The front caster of a mopping robot swivels about an upright stem, which is to be designed. Take z = 0 at the lower face of the robot's neck.

- Neck: ABS, from z 0 to 20, with a bore of 5.15 mm at the bottom widening to 5.5 mm at the top. The stem turns in it, unlubricated.
- Caster fork: acetal, below z 0, with a bore 7 mm deep, 5 mm at its mouth and narrowing to 4.88 mm at its floor; it must neither turn nor slip on the stem.
- Above the neck there are 5 mm of free height.
- Lifted off the floor, the robot must not drop its caster, yet the caster must be removable for repair.
- Worst load: 24 N sideways at the floor, 32 mm below z 0.
- Wet floors and detergent.
- Yearly need: 100,000.

The side load bends the stem with 24 x 32 = 768 N mm. At 5 mm diameter that is 768 / 12.3 = 63 MPa, well within any stainless steel. Grade 303 resists the mop water and cuts freely, which suits turning from bar in one set-up.

The stem is 30 mm long: 7 mm in the fork, 20 mm in the neck and 3 mm above it. Its lower end is knurled where it is pressed into the acetal, so it cannot turn there.

A groove of 4 mm diameter and 0.75 mm width starts 0.1 mm above the neck. It takes a standard 0.7 mm retaining clip, which holds the caster when the robot is lifted and leaves it free to turn. The groove lies above the neck, where the stem carries no bending. A 0.5 mm chamfer leads the top into the neck. The lower end has one too: a sharp edge there would be as wide as the mouth of the fork's bore and would shave the acetal. The chamfer narrows the tip to 4 mm, so that it enters the 5 mm mouth freely, and leaves 6.5 mm of the pressed length for the knurl.

CAD program (FreeCAD, mm):

```python
"""Caster stem. Knurled where it is pressed into the fork; the knurl is not drawn. Here z runs up from the floor, so the neck's lower face is at z = 32."""

import FreeCAD as App
import Part
from FreeCAD import Vector

CASTER_ROOF = 32
CASTER_NECK = 52


def spun(*points):
    """An outline of (radius, place along the axis) revolved about the z axis."""
    corners = [Vector(x, 0, z) for x, z in points]
    face = Part.Face(Part.makePolygon(corners + corners[:1]))
    return face.revolve(Vector(0, 0, 0), Vector(0, 0, 1), 360)


STEM_D, STEM_Z, STEM_GROOVE = 5, (CASTER_ROOF - 7, CASTER_NECK + 3), (4, CASTER_NECK + 0.1, 0.75)  # groove for DIN 6799 size 4

r, (z0, z1), (groove, at, width) = STEM_D / 2, STEM_Z, STEM_GROOVE
result = spun((0, z0), (r - 0.5, z0), (r, z0 + 0.5), (r, at), (groove / 2, at), (groove / 2, at + width), (r, at + width), (r, z1 - 0.5), (r - 0.5, z1), (0, z1))

Part.show(result)
```
